A robot arm for 30 kg needs a light forearm, measured here along the wrist's roll axis from above the elbow axis, which crosses 150 mm below. At the elbow a reducer (95 mm spigot, eight M10 screws, a 10 mm pin and two grease ports on 124 mm) meets it at y −100, and a motor (95 mm spigot, four M8 on 115 mm) enters from the other side to y −45; at x 590 a reducer 142 mm across, with a 100 mm spigot and twelve M5 screws on 131 mm, turns the wrist; the hollow steel shaft that drives it holds a second shaft and a cable, its rear bearing, 55 × 10 mm, sits at x 30, and behind that, to x −20, gears sweep 164 × 60 mm in grease, shut in by a cover on six M6 screws and two 6 mm pins. Under the beam, at y −20, hang a cable splitter on two M5 screws 72 mm apart and an earth wire on an M8. The elbow peaks at 1,840 N·m, and end stops 140 mm from its axis strike at y −126 with 13 kN; 40 a year.

Gears, two shafts and a cable run inside, so the forearm is a hollow beam. At forty a year I sand-cast it in A356 around a core that comes out at both ends, and machine the elbow, rear and nose.

Walls are 8 mm. The slimmest round, 162 mm outside, has a modulus of about 142,000 mm³, so 1,840 N·m gives 13 MPa. Casting sets the wall, not load.

One 95 mm bore through a 55 mm web takes the spigots of both reducer and motor, which keeps them in line.

The rear bearing's seat is 12 mm deep for a 10 mm bearing. The outer ring can slide, because aluminium grows more than the steel shaft.

A 44 mm round dog meets the stops: 13,000 N × 40 mm over 8,360 mm³ is 62 MPa.

The part in CadQuery (millimetres):

```python
"""Forearm."""

import math
import cadquery as cq

PX = (1, 0, 0)
NX = (-1, 0, 0)
PY = (0, 1, 0)
NY = (0, -1, 0)
PZ = (0, 0, 1)
PITCH = {3: 0.5, 4: 0.7, 5: 0.8, 6: 1, 8: 1.25, 10: 1.5, 12: 1.75, 16: 2, 20: 2.5}
TAP_DRILL = {3: 2.5, 4: 3.3, 5: 4.2, 6: 5, 8: 6.8, 10: 8.5, 12: 10.2, 16: 14, 20: 17.5}
POINT, JIG_POINT = 140, 118  # angle of a drill's point, on the mill and on the drill press
LEAD_IN = 0.5  # chamfer at the mouth of a bored seat
BEARING_FIT = 0.01
BEARING_6907 = (35, 55, 10)
SEAT_6907 = BEARING_6907[1] + BEARING_FIT  # H7: the outer ring slides
END_FLOAT = 2  # the J4 and J5 shafts are located at the wrist, and their rear ends have this room along the axis
SEAT_6907_L = BEARING_6907[2] + END_FLOAT

J3_MOTOR_PILOT, J3_MOTOR_CIRCLE, J3_MOTOR_SCREW = 95, 115, 8

ELBOW_OFFSET = 150
FOREARM_PITCH = 12
J3_RANGE = (-165 - FOREARM_PITCH, 75 - FOREARM_PITCH)
STOCK, DRAFT = 3, 2  # of the castings; the fillets of 3 that the pattern maker puts into their inside corners are left off
J3_FACE_Y = -100
J3_MOTOR_Y = -45
J3_CARRIER_CIRCLE = 124
J3_DOWEL_ANGLES = (45,)
J3_PORT_ANGLES = (90, 270)
J3_STOP_R, DOG_D, DOG_END = 140, 44, -140  # a dog on the forearm meets two sleeved pins on the lower arm, with 13 kN
DOG_ANGLE = 90 + FOREARM_PITCH + sum(J3_RANGE) / 2
FOREARM_WALL = 8
REAR_X = -20
NOSE_END = 618
J4_CASE_X = 590
FOREARM_ROWS = [(REAR_X - STOCK, -68, 62, -97, 97, 4.5), (60, -69, 66, -97, 97, 4.2), (150, -69, 72, -96, 96, 3.6),
                (200, -77, 75, -95, 95, 3.2), (310, -77, 80, -93, 93, 2.7), (360, -84, 82, -91, 91, 2.4),
                (480, -84, 84, -87, 87, 2.1), (570, -83, 83, -84, 84, 2), (NOSE_END + STOCK, -81, 81, -81, 81, 2)]
FOREARM_ROOM_X = (56, 556)
GEAR_ROOM, GEAR_ROOM_END = (172, 82), 28
FOREARM_WAYS = [[(0, 0), (22, 0), (22, 80), (0, 80)], [(0, 530), (46, 530), (46, J4_CASE_X + STOCK), (68, J4_CASE_X + 5), (68, NOSE_END + 60), (0, NOSE_END + 60)]]
ELBOW_BARREL = [(0, J3_FACE_Y - STOCK), (83, J3_FACE_Y - STOCK), (87, 0), (86, 22), (0, 22)]
MOTOR_RECESS = [(0, J3_FACE_Y - 40), (42, J3_FACE_Y - 40), (44, J3_FACE_Y - STOCK), (44, J3_MOTOR_Y + STOCK), (73, J3_MOTOR_Y + STOCK), (75, 22), (73, 70), (0, 70)]
ELBOW_WEB, ELBOW_WEB_Y = [(-14, -40), (-14, -80), (76, -125), (150, -72), (150, -40)], (-72, 20)
REAR_BEARING_X = 30
FOREARM_HUB_AT = (0, J3_FACE_Y, -ELBOW_OFFSET)
J3_MOTOR_SEAT_AT = (0, J3_MOTOR_Y, -ELBOW_OFFSET)
J4_CASE_CIRCLE = 131
COVER_BOLTS = [(y, z) for y in (-72, 0, 72) for z in (-50, 50)]
COVER_PINS = [(-25, 50), (25, -50)]
SPLITTER_AT = (205, -20, -104)
SPLITTER_BOLTS = (-36, 36)


def plane(at, out):
    """A work plane that looks along out; its x is the piece's x, or y on an end face."""
    return cq.Plane(at, PY if out[0] else PX, out)


def ring(at, out, circle, angles):
    on = plane(at, out)
    return [on.toWorldCoords((circle / 2 * math.cos(math.radians(a)), circle / 2 * math.sin(math.radians(a)), 0)).toTuple() for a in angles]


def spin(profile, at, out):
    """Revolves a half section (r, z) about the axis through at, along out."""
    about = plane(at, out)
    return cq.Workplane(cq.Plane(at, about.xDir, about.yDir * -1)).polyline(profile).close().revolve(360, (0, 0, 0), (0, 1, 0))


def bore(at, out, face, steps=()):
    """The tool for a machined face of this diameter and the flat-bottomed steps (diameter, depth) below it."""
    profile, top = [(0, STOCK), (face / 2, STOCK), (face / 2, 0)], 0
    for d, depth in steps:
        profile += [(d / 2 + LEAD_IN, -top), (d / 2, -top - LEAD_IN), (d / 2, -depth)]
        top = depth
    return spin([*profile, (0, -top)], at, out)


def holes(at, out, d, depth, kind="drill", blind=False, above=0, jig=False):
    """The tools for like holes, with their mouths at these points of a face that looks along out.
    kind: drill, tap or ream. above: metal that may stand over the mouth. jig: a blind hole from the drill press, which reams as deep as it drills."""
    r, core, drilled = d / 2, d / 2, depth
    if kind == "tap":
        core, drilled = TAP_DRILL[d] / 2, depth + 2 * PITCH[d]
    elif kind == "ream":
        core, drilled = (d - 0.2) / 2, depth + (0 if jig else 1)
    profile, tip = [(0, above), (r, above), (r, -depth)], depth
    if blind:
        if kind != "drill":
            profile += [(core, -z) for z in sorted({depth, drilled})]
        tip = drilled + core / math.tan(math.radians((JIG_POINT if jig else POINT) / 2))
    profile.append((0, -tip))
    return cq.Workplane().newObject([spin(profile, p, out).val() for p in at])


def section(x, y0, y1, z0, z1, n, slope):
    """The outline across X at x: y0 to y1 wide at height 0, z0 to z1 high. n: 2 an ellipse, 3 full, 6 nearly square. Both halves lean in from the middle by slope, the draft."""
    y, half, edges = (y0 + y1) / 2, (y1 - y0) / 2, []
    for high in (z1, z0):
        lean = min(slope * abs(high), 0.6 * half)
        turns = [k * math.pi / 400 for k in range(401)]
        rise = [abs(math.sin(t)) ** (2 / n) if 0 < k < 400 else 0 for k, t in enumerate(turns)]
        fine = [cq.Vector(x, y + (half - lean * r) * math.copysign(abs(math.cos(t)) ** (2 / n), math.cos(t)), high * r) for t, r in zip(turns, rise)]
        run = [0]
        for a, b in zip(fine, fine[1:]):
            run.append(run[-1] + (b - a).Length)
        points = [fine[0]]
        for k in range(1, 12):
            s = run[-1] * k / 12
            i = sum(d <= s for d in run) - 1
            points.append(fine[i] + (fine[i + 1] - fine[i]) * ((s - run[i]) / (run[i + 1] - run[i])))
        points.append(fine[-1])
        ways = [cq.Vector(0, -lean, way * high).normalized() * (run[-1] / 12) for way in (1, -1)]
        edges.append(cq.Edge.makeSpline(points, tangents=ways, parameters=list(range(13)), scale=False))
    return cq.Wire.assembleEdges(edges)


def even(rows):
    """Rows at even steps, on curves that pass through the given ones and never overshoot them: a loft through uneven sections bulges."""
    steps = [math.hypot(b[0] - a[0], max(abs(v - u) for u, v in zip(a[1:5], b[1:5]))) for a, b in zip(rows, rows[1:])]
    rates = [[(v - u) / h for u, v in zip(a, b)] for a, b, h in zip(rows, rows[1:], steps)]
    slopes = [rates[0], *([2 * p * q / (p + q) if p * q > 0 else 0 for p, q in zip(a, b)] for a, b in zip(rates, rates[1:])), rates[-1]]
    out, count = [], min(max(round(sum(steps) / 15), 20), 40)
    for i in range(count):
        s, k = i * sum(steps) / (count - 1), 0
        while k < len(steps) - 1 and s > steps[k]:
            s, k = s - steps[k], k + 1
        t, h = s / steps[k], steps[k]
        out.append([(1 + 2 * t) * (1 - t) ** 2 * a + t * (1 - t) ** 2 * h * p + t * t * (3 - 2 * t) * b + t * t * (t - 1) * h * q
                    for a, b, p, q in zip(rows[k], rows[k + 1], slopes[k], slopes[k + 1])])
    return out


def inset(rows, wall):
    """The rows of the room inside a wall."""
    out = []
    for k, r in enumerate(rows):
        a, b = rows[max(k - 1, 0)], rows[min(k + 1, len(rows) - 1)]
        sides = [r[i] + wall * math.hypot(1, (b[i] - a[i]) / (b[0] - a[0])) * (1 if i % 2 else -1) for i in range(1, 5)]
        out.append((r[0], *sides, r[5]))
    return out


def body(rows, draft=1.5):
    """A smooth solid along X through rows (x, y0, y1, z0, z1, n), laid on its side: the rows' y points down and their z along Y."""
    rows = even(rows)
    near = [(rows[max(k - 1, 0)], rows[min(k + 1, len(rows) - 1)]) for k in range(len(rows))]
    steep = [min(math.hypot(1, max(abs(b[1] - a[1]), abs(b[2] - a[2])) / (b[0] - a[0])), 4) for a, b in near]
    loft = cq.Solid.makeLoft([section(*r, math.tan(math.radians(draft)) * s) for r, s in zip(rows, steep)])
    return cq.Workplane(obj=loft).rotate((0, 0, 0), (1, 0, 0), -90)


# the stop dog
dog_x, _, dog_z = ring(FOREARM_HUB_AT, PY, 2 * J3_STOP_R, [-DOG_ANGLE])[0]
stop_dog = (
    spin([(0, DOG_END), (DOG_D / 2 - 0.3, DOG_END), (DOG_D / 2 + 1.5, -55), (0, -55)], (dog_x, 0, dog_z), PY)
    .faces("<Y").edges().fillet(2)
)

# the outside of the casting
elbow = (0, 0, -ELBOW_OFFSET)
barrel = spin(ELBOW_BARREL, elbow, PY).faces(">Y").edges().fillet(4)
web_front = cq.Workplane("XZ").polyline(ELBOW_WEB).close().extrude(-ELBOW_WEB_Y[0], taper=DRAFT)
web_back = cq.Workplane("XZ").polyline(ELBOW_WEB).close().extrude(ELBOW_WEB_Y[1], taper=DRAFT).mirror("XZ")
splitter_fin = (
    cq.Workplane("XZ", origin=(178, 0, -97))
    .placeSketch(cq.Sketch().rect(156, 62).vertices().fillet(8))
    .extrude(-SPLITTER_AT[1], taper=DRAFT)
)
forearm_outside = body(FOREARM_ROWS).union(barrel).union(web_front).union(web_back).union(splitter_fin).union(stop_dog)

# the cores
x0, x1 = FOREARM_ROOM_X
room_rows = [(x0, *FOREARM_ROWS[1][1:]), *FOREARM_ROWS[2:-2], (x1, *FOREARM_ROWS[-2][1:])]
gear_room = (
    cq.Workplane("YZ", origin=(GEAR_ROOM_END, 0, 0))
    .rect(*GEAR_ROOM)
    .extrude(REAR_X - GEAR_ROOM_END - 50)
    .edges("|X").fillet(30)
)
long_core = body(inset(room_rows, FOREARM_WALL)).union(gear_room)
for way in FOREARM_WAYS:
    long_core = long_core.union(spin(way, (0, 0, 0), PX))
long_core = long_core.cut(stop_dog)
elbow_core = spin(MOTOR_RECESS, elbow, PY)

forearm = forearm_outside.cut(long_core).cut(elbow_core)

# machined faces and bores
rear_face = cq.Workplane().box(3 * STOCK, 220, 143, centered=False).translate((REAR_X - 3 * STOCK, -110, -63))
forearm = (
    forearm.cut(rear_face)
    .cut(bore((REAR_BEARING_X, 0, 0), NX, 64, [(SEAT_6907, SEAT_6907_L), (50, 28)]))
    .cut(bore((NOSE_END, 0, 0), PX, 170, [(143, NOSE_END - J4_CASE_X), (100, 46)]))
    .cut(bore(FOREARM_HUB_AT, NY, 176, [(J3_MOTOR_PILOT, J3_MOTOR_Y - J3_FACE_Y + STOCK)]))
    .cut(bore(J3_MOTOR_SEAT_AT, PY, 145))
)

# J3 motor and carrier; the carrier's screws stand in pairs beside the four flats of the motor
carrier_angles = [a + b for a in (0, 90, 180, 270) for b in (-14, 14)]
forearm = (
    forearm
    .cut(holes(ring(J3_MOTOR_SEAT_AT, PY, J3_MOTOR_CIRCLE, (45, 135, 225, 315)), PY, J3_MOTOR_SCREW, 17, "tap", True))
    .cut(holes(ring(J3_MOTOR_SEAT_AT, PY, J3_CARRIER_CIRCLE, carrier_angles), PY, 11, J3_MOTOR_Y - J3_FACE_Y))
)

# nose, rear cover and splitter
forearm = (
    forearm
    .cut(holes(ring((J4_CASE_X, 0, 0), PX, J4_CASE_CIRCLE, range(15, 375, 30)), PX, 5, 12, "tap", True))
    .cut(holes([(REAR_X, y, z) for y, z in COVER_BOLTS], NX, 6, 15, "tap", True))
    .cut(holes([(REAR_X, y, z) for y, z in COVER_PINS], NX, 6, 10, "ream", True))
    # hold the casting on the mill, and are then plugged
    .cut(holes(ring((GEAR_ROOM_END, 0, 0), NX, 78, (45, 135, 225, 315)), NX, 8, FOREARM_ROOM_X[0] - GEAR_ROOM_END, "tap"))
    .cut(holes([(SPLITTER_AT[0] + x, *SPLITTER_AT[1:]) for x in SPLITTER_BOLTS], NY, 5, -SPLITTER_AT[1], "tap"))
    # earth
    .cut(holes([(140, SPLITTER_AT[1], -112)], NY, 8, -SPLITTER_AT[1], "tap"))
)

# J3 dowel and ports: grease in below and out above
forearm = (
    forearm
    .cut(holes(ring(FOREARM_HUB_AT, PY, J3_CARRIER_CIRCLE, J3_DOWEL_ANGLES), NY, 10, 16, "ream", True))
    .cut(holes(ring(FOREARM_HUB_AT, PY, J3_CARRIER_CIRCLE, J3_PORT_ANGLES), NY, TAP_DRILL[8], 42, blind=True))
    .cut(holes(ring(J3_MOTOR_SEAT_AT, PY, J3_CARRIER_CIRCLE, J3_PORT_ANGLES), PY, 8, 12, "tap", True))
)

# gauge holes, each one of a pair across a joint of the arm: with a pin in each, and the two in line, the joint is at its zero and its encoder is set
# the first lines up with the forearm square to the lower arm
for at, out in (((-83, -85, -ELBOW_OFFSET), NX), ((605, 0, 81), PZ)):
    forearm = forearm.cut(holes([at], out, 5, 6, "ream", True, above=3, jig=True))

result = forearm
```
